A vertical table moves 200 mm along a fixed housing, and two inductive limit switches in the housing's side must notice it near both ends.

Measure x forward from the drive screw's axis and z along the travel.
- The switches lie flush in the housing's flank, 5 mm wide, centred on x 15. They can be set anywhere along z and respond surely up to 1.2 mm.
- The table's flank is level with the housing's. It has two M4 threads at x 49, 12 mm apart in z, with 0.8 mm washers on them.
- Once a switch has tripped, it must stay covered for the last 6 mm to the stop.
- No load but its own weight; dry and dusty.
- 300 a year.

This only has to be steel, flat and in the right place, so it's a laser-cut blank of 3 mm galvanised sheet without a bend. The washers already lift it 0.8 mm off both flanks, which is inside the switches' sure 1.2 mm and keeps it from rubbing on the housing.

It reaches from x 10 to 55. That covers the switch with 2.5 mm to spare at its rear edge and leaves 6 mm of sheet beyond the screws. Along the travel it's 22 mm: 12 between the screws and 5 beyond each. This is far more than the 6 mm for which a switch must stay covered.

The holes are plain 4.5 mm, since the switches are adjusted and the flag needn't be. Corners are rounded by 1 mm.

CAD program (CadQuery, mm):

```python
"""Z flag, drawn flat: x as in the brief; y is the brief's z, from the housing's lower end with the table at its top stop; z runs through the sheet."""

import cadquery as cq

CLEARANCE = {3: 3.4, 4: 4.5, 5: 5.5, 6: 6.6, 8: 8.8}
SHEET = 3.04
Z_FLAG = dict(edges=(259, 281), start=10, end=55, screw_at=49, screws=(264, 276))

Z_FLAG_POINTS = [(Z_FLAG["screw_at"], z) for z in Z_FLAG["screws"]]

low, high = Z_FLAG["edges"]

flag = (
    cq.Workplane("XY", origin=(Z_FLAG["start"], low, 0))
    .box(Z_FLAG["end"] - Z_FLAG["start"], high - low, SHEET, centered=False)
    .edges("|Z")
    .fillet(1)
    .faces(">Z")
    .workplane(origin=(0, 0, SHEET))
    .pushPoints(Z_FLAG_POINTS)
    .hole(CLEARANCE[4])
)

result = flag
```
